Design the housing at the back of a robot's base where the cabinet's cables plug in; 800 a year. All positions are from its centre, seen from behind. It bolts, on flange sealant, to a milled pad, at least 247 mm wide and 263 high, with M6 threads at (±95, −108), (±95, −22) and (±40, 112). The harness enters through a 120 x 60 mm window centred at (0, −80). Inside goes a 200 x 100 mm circuit board, centred at (0, 50), on six M3 screws at (0, 6), (±94, 6), (0, 94) and (±94, 94), and an M6 earth screw. One connector needs a 108 x 36 mm cut-out and four M4 on 130 x 32; the other a 20 mm hole and four M3 on 25 x 25. The lid is flat, 278 x 286 mm, with sixteen M5 screws on a 264 x 272 rectangle and a gasket. The lid must come off without disturbing any wire. Water and stone dust splash it.

Because the lid must carry no wires, both connectors go in one side wall. That sets the depth of 130 mm: the connectors' centres lie 92 mm above the seat, well clear of the board, 16 mm above the seat.

The shape has bosses, a flange and a thick pad, so I sand-cast it in A356 over one core and mill it from three sides. The general wall is 6 mm with 1.5° draft. The connector wall is thickened to 10 mm, which gives the M4 screws full threads. An outward flange 8 mm thick takes the lid's M5 threads outside the room, and the 66 to 68 mm pitch presses the gasket evenly. On the connectors' side the milling leaves a ledge 5 mm thick under the flange, and at 8 mm three of these threads would end nearly half on it. So I have all sixteen drilled and tapped to 13 mm below the lid's seat, which takes those three on through the ledge.

Cast posts raise the board 10 mm off the floor and leave metal for blind M3 threads, so the board's screws open no leak. A further post takes the earth screw, whose thread runs through to the seat, where the sealant shuts it. The floor has the harness window and six clearance holes.

The model, in build123d:

```python
"""Connector box."""

import math
from functools import cache
from typing import NamedTuple
from build123d import *

class Holes(NamedTuple):
    """Like holes in one face. The plane's z points out of the metal."""
    plane: Plane
    spots: tuple
    d: float
    depth: float
    kind: str = "clear"  # clear, ream and tap through go through; blind, dowel and tap end in the metal
    counterbore: tuple = ()
    countersink: float = 0


def facing(axis, at, x=0, y=0, z=0):
    """A plane that looks along "+X", "-Y" and so on, at that coordinate."""
    origin, normal, k = [x, y, z], [0, 0, 0], "XYZ".index(axis[1])
    origin[k], normal[k] = at, 1 if axis[0] == "+" else -1
    return Plane(tuple(origin), (0, 1, 0) if k == 0 else (1, 0, 0), tuple(normal))


def opposite(plane):
    return Plane(plane.origin, plane.x_dir, -plane.z_dir)


def four(u, v):
    return (u, v), (-u, v), (-u, -v), (u, -v)


def oblong(size, radius=0, about=(0, 0)):
    return tuple((about[0] + u, about[1] + v, *([radius] if radius else [])) for u, v in four(size[0] / 2, size[1] / 2))


DRAFT = 1.5
STOCK = 3  # machining stock on castings
PITCH = {3: 0.5, 4: 0.7, 5: 0.8, 6: 1, 8: 1.25, 10: 1.5, 12: 1.75, 16: 2, 20: 2.5}
TAP_DRILL = {3: 2.5, 4: 3.3, 5: 4.2, 6: 5, 8: 6.8, 10: 8.5, 12: 10.2, 16: 14, 20: 17.5}
CLEAR = {3: 3.4, 4: 4.5, 5: 5.5, 6: 6.6, 8: 9, 10: 11, 12: 13.5, 16: 17.5, 20: 22}
DRILL_POINT, JIG_POINT = 140, 118
BLIND = ("blind", "dowel", "tap")
BOX_SIZE = (250, 260)
BOX_DEEP = 130
BOX_WALL = 6
WINDOW = (120, 60)
WINDOW_Z = -80
WINDOW_ENDS = tuple((side * (WINDOW[0] - WINDOW[1]) / 2, WINDOW_Z) for side in (-1, 1))
BOARD_Z = 50
BOARD_UP = 16
LID_SIZE = (278, 286)
LID_EDGE = 7
LID_PITCHES = 4
BOX_RIM = 8
SOCKET_LEDGE = 5  # the milling of the sockets' face leaves it under the flange, and the lid's threads go on through it
SOCKET_PAD, SOCKET_WALL, MOTOR_SOCKET, DATA_SOCKET = (224, 50), 10, (-40, 0), (72, 0)  # the sockets sit in the box's side, so that the lid carries no wire
MOTOR_CUTOUT = (108, 36)
DATA_CUTOUT = 20
SOCKET_FACE, MOTOR_OPENING = (BOX_SIZE[1], 63), oblong(MOTOR_CUTOUT, 3.1)
SOCKET_SEAT = facing("+X", BOX_SIZE[0] / 2 + 3, z=BOX_DEEP - BOX_RIM - SOCKET_LEDGE - SOCKET_PAD[1] / 2)  # in the connector box
BOX_SCREWS, BOARD_SCREWS = ((-95, -108), (95, -108), (-95, -22), (95, -22), (-40, 112), (40, 112)), (*four(94, 44), (0, 44), (0, -44))
LID_CORNERS = four(LID_SIZE[0] / 2 - LID_EDGE, LID_SIZE[1] / 2 - LID_EDGE)
LID_SCREWS = tuple((u0 + (u1 - u0) * k / LID_PITCHES, v0 + (v1 - v0) * k / LID_PITCHES) for (u0, v0), (u1, v1) in zip(LID_CORNERS, LID_CORNERS[1:] + LID_CORNERS[:1]) for k in range(LID_PITCHES))
SOCKET_HOLES = (Holes(Plane(SOCKET_SEAT.location * Pos(*MOTOR_SOCKET)), four(65, 16), 4, SOCKET_WALL + 1, "tap through"),  # size 24 B panel housing
                Holes(Plane(SOCKET_SEAT.location * Pos(*DATA_SOCKET)), four(12.5, 12.5), 3, SOCKET_WALL + 1, "tap through"))
EARTH_SCREW = (-95, -65)
BOX_HOLES = (Holes(facing("+Z", BOX_WALL), BOX_SCREWS, CLEAR[6], BOX_WALL), Holes(facing("+Z", BOX_DEEP), LID_SCREWS, 5, BOX_RIM + SOCKET_LEDGE, "tap through"),
             Holes(facing("+Z", BOARD_UP, y=BOARD_Z), BOARD_SCREWS, 3, 9, "tap"), Holes(facing("+Z", BOARD_UP), (EARTH_SCREW,), 6, BOARD_UP, "tap through"))


def polygon(corners, plane=Plane.XY):
    """A sketch through corners (u, v), or (u, v, radius) where one is rounded."""
    with BuildSketch(plane) as sketch:
        Polygon(*[corner[:2] for corner in corners], align=None)
        for u, v, *radius in corners:
            if radius:
                fillet(sketch.vertices().sort_by_distance((u, v, 0))[0], radius[0])
    return sketch.sketch


def chamfered(profile):
    """A turned profile of (diameter, z) or (diameter, z, chamfer) corners, as plain (diameter, z) points."""
    points = []
    for k, (d, z, *chamfer_size) in enumerate(profile):
        if not chamfer_size:
            points.append((d, z))
            continue
        for other in (profile[k - 1], profile[(k + 1) % len(profile)]):
            share = chamfer_size[0] / math.hypot((other[0] - d) / 2, other[1] - z)
            points.append((d + (other[0] - d) * share, z + (other[1] - z) * share))
    return points


def turn(profile, plane=Plane.XY, mode=Mode.ADD, arc=360):
    """Revolves a profile about the plane's z."""
    section = polygon([(d / 2, z) for d, z in chamfered(profile)], Plane(plane.origin, plane.x_dir, -plane.y_dir))
    revolve(section, Axis(plane.origin, plane.z_dir), arc, mode=mode)


def rod(d, start, end):
    return (0, start), (d, start), (d, end), (0, end)


def boss(d, root, face):
    """A cast boss, d across at its face and drafted toward its root."""
    return (0, root), (d + 2 * abs(face - root) * math.tan(math.radians(DRAFT)), root), (d, face), (0, face)


def block(corners, plane, height, taper=0, mode=Mode.ADD):
    extrude(polygon(corners, plane), height, dir=plane.z_dir, taper=taper, mode=mode)


def slot(plane, start, end, width, depth, mode=Mode.SUBTRACT):
    """A round-ended slot under the plane."""
    with BuildSketch(plane) as sketch:
        SlotCenterPoint(((start[0] + end[0]) / 2, (start[1] + end[1]) / 2), end, width)
    extrude(sketch.sketch, -depth, mode=mode)


def turned(profile):
    with BuildPart() as piece:
        turn(profile)
    return piece.part


def drill_depth(holes):
    """How deep the drill's full diameter goes."""
    return holes.depth + {"tap": 3 * PITCH.get(holes.d, 0), "dowel": 1}.get(holes.kind, 0)


def drill_size(holes):
    return TAP_DRILL[holes.d] if "tap" in holes.kind else holes.d - (0 if holes.kind in ("clear", "blind") else 0.2 if holes.d < 13 else 0.5)


def drill(*patterns):
    for holes in patterns:
        d, depth = holes.d, holes.depth
        profile = [(0, 0.5), (d, 0.5)]
        if holes.counterbore:
            profile[1:] = [(holes.counterbore[0], 0.5), (holes.counterbore[0], -holes.counterbore[1]), (d, -holes.counterbore[1])]
        if holes.countersink:
            profile[1:] = [(holes.countersink + 1, 0.5), (d, (d - holes.countersink) / 2)]
        profile.append((d, -depth))
        if holes.kind in BLIND:
            core, deep, angle = drill_size(holes), drill_depth(holes), JIG_POINT if holes.kind == "blind" else DRILL_POINT
            profile += [*([(core, -depth), (core, -deep)] if deep > depth else []), (0, -deep - core / 2 / math.tan(math.radians(angle / 2)))]
        else:
            profile.append((0, -depth))
        tool = turned(profile)
        add([holes.plane.location * Pos(*spot) * tool for spot in holes.spots], mode=Mode.SUBTRACT)


@cache
def box_casting():
    """The casting's outside, with machining stock, and the hollow that its core leaves."""
    inside = (BOX_SIZE[0] - 2 * BOX_WALL, BOX_SIZE[1] - 2 * BOX_WALL)
    with BuildPart() as body:
        block(oblong(BOX_SIZE, 14), facing("-Z", BOX_DEEP + STOCK), BOX_DEEP + 2 * STOCK, DRAFT)
        block(oblong(LID_SIZE, LID_EDGE), facing("-Z", BOX_DEEP + STOCK), BOX_RIM + STOCK, DRAFT)
        fillet(body.faces().filter_by(Plane.XY).sort_by(Axis.Z)[1].inner_wires()[0].edges(), 3)
        pad = SOCKET_SEAT.origin
        block(oblong((20, SOCKET_PAD[0]), 3, (pad.X + STOCK - 9, 0)), facing("-Z", BOX_DEEP), BOX_DEEP - pad.Z + SOCKET_PAD[1] / 2, DRAFT)
    with BuildPart() as room:
        block(oblong(inside, 8), facing("-Z", BOX_DEEP + STOCK), BOX_DEEP + STOCK - BOX_WALL, DRAFT)
        fillet(room.edges().group_by(Axis.Z)[0], 3)
        for u, v in BOARD_SCREWS:
            turn(boss(9, 0, BOARD_UP + 2), facing("+Z", 0, u, v + BOARD_Z), Mode.SUBTRACT)
        turn(boss(16, 0, BOARD_UP + 2), facing("+Z", 0, *EARTH_SCREW), Mode.SUBTRACT)
    return body.part, room.part


@cache
def make_connector_box():
    body, room = box_casting()
    with BuildPart() as box:
        add(body)
        add(room, mode=Mode.SUBTRACT)
        turn(rod(2 * BOX_SIZE[0], 0, BOX_DEEP), mode=Mode.INTERSECT)
        for holes in BOX_HOLES[2:]:
            with BuildSketch(holes.plane):
                with Locations(*holes.spots):
                    Circle(9)
            extrude(amount=STOCK, mode=Mode.SUBTRACT)
        slot(facing("+Z", BOX_WALL), *WINDOW_ENDS, WINDOW[1], BOX_WALL)
        block(oblong(SOCKET_FACE, about=(0, (SOCKET_PAD[1] - SOCKET_FACE[1]) / 2)), SOCKET_SEAT, 2 * STOCK, mode=Mode.SUBTRACT)
        block(MOTOR_OPENING, opposite(SOCKET_HOLES[0].plane), SOCKET_WALL + 1, mode=Mode.SUBTRACT)
        turn(rod(DATA_CUTOUT, -SOCKET_WALL - 1, 0), SOCKET_HOLES[1].plane, Mode.SUBTRACT)
        drill(*BOX_HOLES, *SOCKET_HOLES)
    return box.part


result = make_connector_box()
```
